This flange bolts a servo motor to its machine and holds the front bearing. Stations are mm behind the mounting face; x and y are as seen from behind, y up.

- Machine: 130 square, pilot 110 h7 standing 3 forward, four 9 mm holes on a 145 circle.
- Motor frame, at 17: bore 117 H7 with an O-ring at its mouth, four M5 threads at (-34, 59.3) and every 90° on. The M5 screws come from the front, heads and spring washers 6.6 high. A 3 mm pin at (-38.5, -60.5) stands 3.5 out and only clocks the flange.
- Bearing: 62 outside, from 7 to 23.
- Seal cover: 88 across, its back just short of 5 with a 65 x 1.5 O-ring in it, four M4 on a 76 circle; it clamps the bearing.
- Coil ends: radii 41 to 56, from 16.5 rearward, at any angle.
- Rotor: 81 across, turning, from 26 rearward.

The bearing brings 2,020 N across and up to 580 N along the shaft. Expect oil mist and 100 °C. We build 20,000 a year.

Twenty thousand a year and a hollow, ribbed shape call for die-cast A380. The pilot, the mounting face and the 62 mm bearing seat must be true to each other, so they are cut in one chucking, with the flange held on its turned 117 spigot. The spigot is 6 long with 0.02 of slip.

A shoulder of 55 bore stops the bearing at 23. It is 2 thick, which leaves 1 mm to the rotor. The hub round it is 4 mm thick, and eight ribs, 3.6 wide at the root, tie it to the rim. They end at 13.5, 3 mm short of the coils. The four M4 bosses would touch the coil ends, so their outer edges are bevelled by 3 mm.

The M5 heads sit in notches 8 deep, 1.4 below the mounting face, open to the edge. The ears are 12 thick. Pockets from behind core out the thick corners. The pin's hole is 3.4, since the spigot does the centring.

The part in FreeCAD (millimetres):

```python
"""Front flange."""

import FreeCAD as App
import Part
from FreeCAD import Vector
import math

SIDE = 130
CORNER_D = 165
EAR_T = 12
PILOT_D, PILOT_H = 110, 3
MOUNT_PCD, MOUNT_D = 145, 9
FLANGE_L = 17
FLAT = 42.5  # half the width of each flat
RELIEF_R = 10  # room for the mounting bolts with ISO 7089 washers, 16 across
TOP_EDGE = 1
FACET_FROM, FACET_IN = 33, 2  # the sides lean in toward the reliefs
STOCK = 0.5  # on machined faces of die castings
DRAFT, CORE_DRAFT, CAST_R = 1, 2, 0.6
LEAD_IN = 0.5
HOUSING_SLIP = 0.02  # H7/j6, off the diameter: the spigot in the frame's bore
PITCH = {2.5: 0.45, 3: 0.5, 4: 0.7, 5: 0.8}
CLEAR = {2.5: 2.9, 3: 3.4, 4: 4.5, 5: 5.5}
FLANGE_SCREW_XY = (-34, 59.3)
NOTCH_W, NOTCH_DEEP = 13, 8
DOWEL_HOLE_D = 3.4
DOWEL_HOLE_DEEP = 4.5
REAR_DOWEL_XY = (38.5, -60.5)
FRONT_DOWEL_XY = (-REAR_DOWEL_XY[0], REAR_DOWEL_XY[1])
FRONT_BEARING, FRONT_BEARING_AT = (30, 62, 16), 7
COLLAR_AT = FRONT_BEARING_AT + FRONT_BEARING[2]
SHOULDER_D, HUB_END, HUB_WALL = 55, COLLAR_AT + 2, 4  # the flange's shoulder behind the front outer ring
COVER_RECESS_D = 89
COVER_RECESS_DEEP = 5
COVER_PCD = 76
COVER_THREAD = 8
WALL = 3.5
RIB_W = 3.6
RIB_TOP = 13.5
BOSS_D, BOSS_BEVEL = 8.5, 3
SKIN = 2.5  # round the pockets that core out the corners
SEAL_LAND_R, POCKETS_FROM, POCKET_FLOOR = 60.3, 13, 7.5
DIMPLE_XY, DIMPLE_D, DIMPLE_DEEP = (59.5, 45.6), 5, 7
FRONT_SPIGOT_D, FRONT_SPIGOT_L, FRONT_ROOM_D = 117, 6, 112.5


def polar(radius, angle):
    return radius * math.cos(math.radians(angle)), radius * math.sin(math.radians(angle))


def circle_of(pcd, count, start=0):
    return [polar(pcd / 2, start + 360 * k / count) for k in range(count)]


def pinwheel(x, y):
    return [(x, y), (-y, x), (-x, -y), (y, -x)]


def lean(depth, angle=CORE_DRAFT):
    return depth * math.tan(math.radians(angle))


MOUNT_HOLES = circle_of(MOUNT_PCD, 4, 45)
FLANGE_SCREWS = pinwheel(*FLANGE_SCREW_XY)
NOTCH_XY = (FLANGE_SCREW_XY[0], FLANGE_SCREW_XY[1] + NOTCH_W / 2)
COVER_SCREWS = circle_of(COVER_PCD, 4, 45)


def around(shape, count):
    """Copies of a shape, evenly spaced about the z axis."""
    return [shape.rotated(Vector(0, 0, 0), Vector(0, 0, 1), 360 * k / count) for k in range(count)]


def blend(before, corner, after):
    """Start, middle and end of the arc that rounds a corner (x, y, radius)."""
    at, radius = Vector(*corner[:2]), corner[2]
    u, v = ((Vector(*p[:2]) - at).normalize() for p in (before, after))
    half = u.getAngle(v) / 2
    leg = radius / math.tan(half)
    return [at + u * leg, at + (u + v).normalize() * (radius / math.sin(half) - radius), at + v * leg]


def outline(points):
    """A closed outline, as a list of corners and arcs; a third number rounds that corner."""
    return [blend(points[k - 1], p, points[(k + 1) % len(points)]) if len(p) > 2 else [Vector(*p)] for k, p in enumerate(points)]


def rectangle(x, y, length, width):
    a, b = length / 2, width / 2
    return outline([(x - a, y - b), (x + a, y - b), (x + a, y + b), (x - a, y + b)])


def slot(x, y, length, width):
    """An upright slot; its length is between the centres."""
    r, low, high = width / 2, y - length / 2, y + length / 2
    return [
        [Vector(x - r, low), Vector(x, low - r), Vector(x + r, low)],
        [Vector(x + r, high), Vector(x, high + r), Vector(x - r, high)],
    ]


def wire_of(plan, z=0):
    up, edges = Vector(0, 0, z), []
    for k, run in enumerate(plan):
        last = plan[k - 1][-1]
        if last.distanceToPoint(run[0]) > 1e-6:
            edges.append(Part.LineSegment(last + up, run[0] + up).toShape())
        if len(run) > 1:
            edges.append(Part.Arc(*[p + up for p in run]).toShape())
    return Part.Wire(edges)


def face_of(plan):
    return Part.Face(wire_of(plan))


def disc(radius):
    return Part.Face(Part.Wire(Part.makeCircle(radius)))


def turned(*points):
    """A solid of revolution about the z axis, from (radius, z) corners."""
    section = face_of(outline(points)).rotated(Vector(0, 0, 0), Vector(1, 0, 0), 90)
    return section.revolve(Vector(0, 0, 0), Vector(0, 0, 1), 360)


def bulge(wall):
    """Positive where a wall (start, middle, end) turns left, 0 where it is straight."""
    start, middle, end = wall
    turn = (middle - start).cross(end - middle).z
    return turn if abs(turn) > 1e-6 else 0


def inside(wall, point):
    """How far a point is to the left of a wall, and the direction away from the wall."""
    turn = bulge(wall)
    if not turn:
        along = (wall[2] - wall[0]).normalize()
        way = Vector(-along.y, along.x)
        return (point - wall[0]).dot(way), way
    circle, side = Part.Arc(*wall).toShape().Curve, -1 if turn > 0 else 1
    out = point - circle.Center
    return side * (out.Length - circle.Radius), out * (side / out.Length)


def bend(before, after, radius):
    """The arc that rounds the corner between two walls, or just the corner if they meet smoothly."""
    corner = after[0]
    turn = inside(before, corner)[1].cross(inside(after, corner)[1]).z
    if abs(turn) < 1e-3:
        return [corner]
    away = radius if turn > 0 else -radius
    centre = corner
    for _ in range(30):
        (a, m), (b, n) = inside(before, centre), inside(after, centre)
        a, b, det = away - a, away - b, m.x * n.y - m.y * n.x
        centre = centre + Vector((a * n.y - b * m.y) / det, (b * m.x - a * n.x) / det)
    m, n = inside(before, centre)[1], inside(after, centre)[1]
    return [centre - m * away, centre - (m + n).normalize() * away, centre - n * away]


def rounded(face, radius):
    """The outline of a flat face with all its corners rounded."""
    edges = face.OuterWire.OrderedEdges
    points = [v.Point for v in face.OuterWire.OrderedVertexes]
    walls = []
    for k, e in enumerate(edges):
        middle = e.valueAt((e.FirstParameter + e.LastParameter) / 2)
        walls.append([points[k], middle, points[(k + 1) % len(edges)]])
    if sum(a.cross(m).z + m.cross(b).z for a, m, b in walls) < 0:  # keep it counterclockwise
        walls = [w[::-1] for w in reversed(walls)]
    bends = [bend(walls[k - 1], w, radius) for k, w in enumerate(walls)]
    plan = []
    for k, wall in enumerate(walls):
        if len(bends[k]) > 1:
            plan.append(bends[k])
        if bulge(wall):
            start, end = bends[k][-1], bends[(k + 1) % len(walls)][0]
            middle = (start + end) * 0.5
            distance, way = inside(wall, middle)
            plan.append([start, middle - way * distance, end])
    return plan


def inset(plan, by):
    """A counterclockwise outline with its walls moved in."""
    moved = []
    for k, run in enumerate(plan):
        if len(run) > 1:
            moved.append([p + inside(run, p)[1] * by for p in run])
        else:
            u = (run[0] - plan[k - 1][-1]).normalize()
            v = (plan[(k + 1) % len(plan)][0] - run[0]).normalize()
            moved.append([run[0] + Vector(-u.y - v.y, u.x + v.x) * (by / (1 + u.dot(v)))])
    return moved


def tapered(plan, start, end, taper=CORE_DRAFT):
    """The plan at z = start, drawn to z = end and leaning in."""
    far = inset(plan, lean(abs(end - start), taper))
    return Part.makeLoft([wire_of(plan, start), wire_of(far, end)], True, True)


def drill_depth(size, thread):
    return thread + 2 * PITCH[size]


def blind_hole(d, depth):
    return turned((0, 0), (d / 2, 0), (d / 2, -depth), (0, -depth - 0.3 * d))


def tapped_hole(size, thread):
    hole = blind_hole(size - PITCH[size], drill_depth(size, thread))
    return hole.fuse(Part.makeCylinder(size / 2, thread, Vector(0, 0, -thread))).removeSplitter()


def die_core(plan, mouth, floor, taper=CORE_DRAFT, radius=CAST_R):
    """What a core leaves out: the plan at z = mouth, drafted toward its floor and rounded there."""
    core = tapered(plan, mouth, floor, taper)
    edges = [e for e in core.Edges if all(abs(v.Z - floor) < 1e-4 for v in e.Vertexes)]
    return core.makeFillet(radius, edges)


def body_corners():
    """The body's cross: four flats with a relief behind each mounting hole."""
    half = SIDE / 2
    quarter = [(half, FACET_FROM), (half - FACET_IN, FLAT, 1), (FLAT, FLAT, RELIEF_R), (FLAT, half, TOP_EDGE)]
    return mirrored(quarter)


def mirrored(quarter):
    upper = quarter + [(-p[0], *p[1:]) for p in reversed(quarter)]
    return upper + [(p[0], -p[1], *p[2:]) for p in reversed(upper)]


def flange_turning():
    """What the lathe takes from the casting: the front with the bearing seat, and the rear with its spigot."""
    far, c = CORNER_D / 2 + 1, LEAD_IN
    pilot, recess, lip, seat, spigot = PILOT_D / 2 - 0.01, COVER_RECESS_D / 2, SHOULDER_D / 2, FRONT_BEARING[1] / 2, (FRONT_SPIGOT_D - HOUSING_SLIP) / 2
    end, floor = FLANGE_L + FRONT_SPIGOT_L, COVER_RECESS_DEEP
    front = [(far, 0), (pilot, 0), (pilot, c - PILOT_H), (pilot - c, -PILOT_H), (recess, -PILOT_H), (recess, floor)]
    bore = [(seat + c, floor), (seat, floor + c), (seat, COLLAR_AT), (lip, COLLAR_AT), (lip, HUB_END), (recess, HUB_END)]
    rear = [(recess, end), (spigot - c, end), (spigot, end - c), (spigot, FLANGE_L), (far, FLANGE_L)]
    return front + bore + rear + [(far, HUB_END + 2), (0, HUB_END + 2), (0, -PILOT_H - 2), (far, -PILOT_H - 2)]


def flange_pockets():
    """Between the O-ring's land and the rim, clear of the screw seats and the dowel"""
    arm, reach, leg = FLAT - SKIN, SIDE / 2 - SKIN, RELIEF_R - 1.4
    plan = face_of(outline(mirrored([(reach, POCKETS_FROM - 1), (reach - FACET_IN / 2, arm), (arm + leg, arm), (arm, arm + leg), (arm, reach)])))
    plan = plan.cut(disc(SEAL_LAND_R))
    seats = around(face_of(slot(*NOTCH_XY, NOTCH_W, NOTCH_W + 3.5)), 4)
    gaps = around(face_of(rectangle(0, reach, 2 * POCKETS_FROM, NOTCH_W)), 4)
    dowel = face_of(rectangle(*FRONT_DOWEL_XY, BOSS_D - 2, BOSS_D - 2))
    for kept in gaps + seats + [dowel]:
        plan = plan.cut(kept)
    return [rounded(face, 1) for face in plan.Faces]


def flange_casting():
    face, nose, end, top = -STOCK, -PILOT_H - STOCK, FLANGE_L + FRONT_SPIGOT_L + STOCK, HUB_END + STOCK
    seat, room, recess = FRONT_BEARING[1] / 2, FRONT_ROOM_D / 2, COVER_RECESS_D / 2
    step, floor, shoulder = COVER_RECESS_DEEP + WALL, COVER_RECESS_DEEP - STOCK, COLLAR_AT - STOCK
    plate = face_of(rectangle(0, 0, SIDE, SIDE)).common(disc(CORNER_D / 2)).Faces[0]
    casting = tapered(rounded(plate, 3), EAR_T, face, DRAFT)
    casting = casting.fuse(tapered(outline(body_corners()), EAR_T, FLANGE_L + STOCK, DRAFT))
    pilot, spigot, hub = PILOT_D / 2 + STOCK, FRONT_SPIGOT_D / 2 + STOCK, seat + HUB_WALL
    casting = casting.fuse(turned((0, nose), (pilot - 0.1, nose), (pilot + 0.1, face, 0.6), (spigot + 0.1, face), (spigot + 0.1, FLANGE_L + STOCK), (spigot - 0.1, end), (hub, end), (hub - 0.1, top), (0, top)))
    casting = casting.removeSplitter()
    # room for the coil ends, with ribs and screw bosses
    casting = casting.cut(turned((hub, end), (hub + lean(end - step), step, 1.5), (recess + WALL - 0.3, step, 1.5), (recess + WALL, WALL, 1.5), (room - lean(end - WALL), WALL, 1.5), (room, end)))
    rib = tapered(rectangle((hub + room) / 2, 0, room - hub + 3, RIB_W), WALL - 1, RIB_TOP)
    casting = casting.fuse(around(rib, 8)).removeSplitter()
    tall = FLANGE_L + STOCK - step + 1
    bosses = [Part.makeCone(BOSS_D / 2, BOSS_D / 2 - lean(tall), tall, Vector(x, y, step - 1)) for x, y in COVER_SCREWS]
    casting = casting.fuse(bosses).removeSplitter()
    reach, crown = (COVER_PCD + BOSS_D) / 2, FLANGE_L + STOCK  # the bosses are bevelled to clear the tooth insulators at any angle of the stator
    casting = casting.cut(turned((reach, crown - BOSS_BEVEL), (reach, crown), (reach - BOSS_BEVEL, crown)))
    lip = SHOULDER_D / 2 - STOCK
    casting = casting.cut(turned((0, nose), (recess - 0.3, nose), (recess - 0.7, floor, 0.6), (seat - 0.25, floor), (seat - 0.85, shoulder, 0.6), (lip + 0.1, shoulder), (lip - 0.1, top), (0, top)))
    for pocket in flange_pockets():
        casting = casting.cut(die_core(pocket, FLANGE_L + STOCK, POCKET_FLOOR, radius=0.5))
    # in the back of the ears
    bottom = EAR_T - DIMPLE_DEEP
    dimple = turned((0, EAR_T), (DIMPLE_D / 2, EAR_T), (DIMPLE_D / 2 - lean(DIMPLE_DEEP, 2 * CORE_DRAFT), bottom, CAST_R), (0, bottom))
    for x, y in pinwheel(*DIMPLE_XY) + pinwheel(*DIMPLE_XY[::-1]):
        casting = casting.cut(dimple.translated(Vector(x, y, 0)))
    # the mounting holes are cored, then drilled
    cored = MOUNT_D / 2 - 0.15
    for x, y in MOUNT_HOLES:
        casting = casting.cut(Part.makeCone(cored, cored - lean(EAR_T - face), EAR_T - face, Vector(x, y, face)))
    # for the flange screws, open to the edge
    notch = die_core(slot(*NOTCH_XY, NOTCH_W, NOTCH_W + 0.4), face, NOTCH_DEEP)
    for core in around(notch, 4):
        casting = casting.cut(core)
    return casting


flange = flange_casting().cut(turned(*flange_turning()))
for x, y in MOUNT_HOLES:
    flange = flange.cut(Part.makeCylinder(MOUNT_D / 2, 40, Vector(x, y, -10)))
for x, y in FLANGE_SCREWS:
    flange = flange.cut(Part.makeCylinder(CLEAR[5] / 2, 40, Vector(x, y, -10)))
cover_hole = tapped_hole(4, COVER_THREAD).rotated(Vector(0, 0, 0), Vector(1, 0, 0), 180)
for x, y in COVER_SCREWS:
    flange = flange.cut(cover_hole.translated(Vector(x, y, COVER_RECESS_DEEP)))
flange = flange.cut(blind_hole(DOWEL_HOLE_D, DOWEL_HOLE_DEEP).translated(Vector(*FRONT_DOWEL_XY, FLANGE_L)))

result = flange.removeSplitter()
Part.show(result)
```
